Two push-pull sockets bring supply and signals into an actuator, and this part holds them on top of its housing. Heights run from the housing's top face and lengths rearwards from the machine's mounting face, in mm: three M2.5 threads lie at length 16.5, 11.8 to each side, and at length 8 on the centre line; a 14 x 9.2 wire slot is centred at 16.8; and a 0.8 sheet closes the underside, clear of the housing by 0.2. Each socket has an M9 body with flats 8.2 apart, an 11.6 flange inside, a 12 nut outside and 16 of depth inwards, and must point to the rear. Nothing may pass ahead of the mounting face or rise above 25; plugs are pulled by hand, splashes reach it, the cable shield must find the housing through it, and 800 a year are made.

Shielding and plug forces ask for metal, and 800 a year does not justify a die. The box is milled from 6061-T6 bar in three set-ups and anodised clear.

It is 30 square and 14 high, with 1.5 walls and a 1.7 roof. The socket wall is 2 thick, and its holes have two flats so that the sockets cannot turn with their nuts. At 12.4 apart, the 12 mm nuts clear each other by 0.4.

Three feet, 4 across and 1 high, pass through the closing sheet and stand on the housing. They take the screws' force, so the sheet is not crushed and stays clear. Above them, bosses run into the nearest walls, since 0.65 mm of metal round each screw hole would be weak standing free. The countersunk heads lie flush in the roof. The shield's path runs from the sockets through the box and its screws, so the countersinks stay bare, and so does the inside of the socket wall where the flanges bear: anodising insulates.

The model, in FreeCAD:

```python
"""Connection box. Its rim lies at z = 0, 1 above the housing. y runs rearwards from length 16.5, and the sockets are in the +y wall."""

import math

import FreeCAD as App
import Part
from FreeCAD import Vector

M25_CLEAR = 2.7
M25_HEAD = 5.6
BOX = 30
BOX_H = 14
BOX_R = 0.5
BOX_CHAMFER = 0.3
BOX_GAP = 1
BOX_FOOT_D = 4
BOX_WALL, BOX_BACK, BOX_ROOF, BOX_POCKET_R, BOX_BOSS_D = 1.5, 2, 1.7, 1.6, 4
BOX_SCREWS = ((-11.8, 0), (11.8, 0), (0, -8.5))
PANEL_X = 6.2
PANEL_Z = 6.3
PANEL_D = 9
PANEL_FLATS = 8.2
PANEL_PLAY = 0.1


def vertical_edges(shape):
    return [e for e in shape.Edges
            if len(e.Vertexes) == 2 and e.BoundBox.ZLength > 1
            and e.BoundBox.XLength < 0.01 and e.BoundBox.YLength < 0.01]


def flatted(d, flats):
    """A circle with two flats."""
    x = flats / 2
    z = math.sqrt((d / 2) ** 2 - x ** 2)
    return Part.Face(Part.Wire([
        Part.Arc(Vector(x, 0, z), Vector(0, 0, d / 2), Vector(-x, 0, z)).toShape(),
        Part.LineSegment(Vector(-x, 0, z), Vector(-x, 0, -z)).toShape(),
        Part.Arc(Vector(-x, 0, -z), Vector(0, 0, -d / 2), Vector(x, 0, -z)).toShape(),
        Part.LineSegment(Vector(x, 0, -z), Vector(x, 0, z)).toShape(),
    ]))


def box_pocket():
    """The room in the connection box, round the three screw bosses."""
    height = BOX_H - BOX_ROOF
    pocket = Part.makeBox(BOX - 2 * BOX_WALL, BOX - BOX_WALL - BOX_BACK, height,
                          Vector(-BOX / 2 + BOX_WALL, -BOX / 2 + BOX_WALL, 0))
    for x, y in BOX_SCREWS:
        # Round towards the middle, straight out through the wall
        centre = Vector(x, y, 0)
        out = Vector(x, y, 0).normalize()
        side = Vector(-out.y, out.x, 0) * (BOX_BOSS_D / 2)
        a, b = centre + side, centre - side
        boss = Part.Face(Part.Wire([
            Part.Arc(a, centre - out * (BOX_BOSS_D / 2), b).toShape(),
            Part.LineSegment(b, b + centre).toShape(),
            Part.LineSegment(b + centre, a + centre).toShape(),
            Part.LineSegment(a + centre, a).toShape(),
        ]))
        pocket = pocket.cut(boss.extrude(Vector(0, 0, height)))
    corners = [e for e in vertical_edges(pocket)
               if max(abs(e.CenterOfMass.x), abs(e.CenterOfMass.y)) > BOX / 2 - BOX_BACK - 0.1]
    return pocket.makeFillet(BOX_POCKET_R, corners)


box = Part.makeBox(BOX, BOX, BOX_H, Vector(-BOX / 2, -BOX / 2, 0))
box = box.makeFillet(BOX_R, vertical_edges(box))
box = box.makeChamfer(BOX_CHAMFER, [e for e in box.Edges if e.CenterOfMass.z > BOX_H - 0.01])
box = box.cut(box_pocket())

# Feet reach through the floor and stand on the housing
for x, y in BOX_SCREWS:
    box = box.fuse(Part.makeCylinder(BOX_FOOT_D / 2, BOX_GAP, Vector(x, y, -BOX_GAP)))

for x, y in BOX_SCREWS:
    box = box.cut(Part.makeCylinder(M25_CLEAR / 2, BOX_H + BOX_GAP, Vector(x, y, -BOX_GAP)))
    # 90 degree countersink
    box = box.cut(Part.makeCone(0, M25_HEAD / 2, M25_HEAD / 2, Vector(x, y, BOX_H - M25_HEAD / 2)))

for x in (-PANEL_X, PANEL_X):
    socket = flatted(PANEL_D + PANEL_PLAY, PANEL_FLATS + PANEL_PLAY)
    socket = socket.translated(Vector(x, BOX / 2, PANEL_Z))
    box = box.cut(socket.extrude(Vector(0, -BOX_BACK, 0)))

result = box
Part.show(result)
```
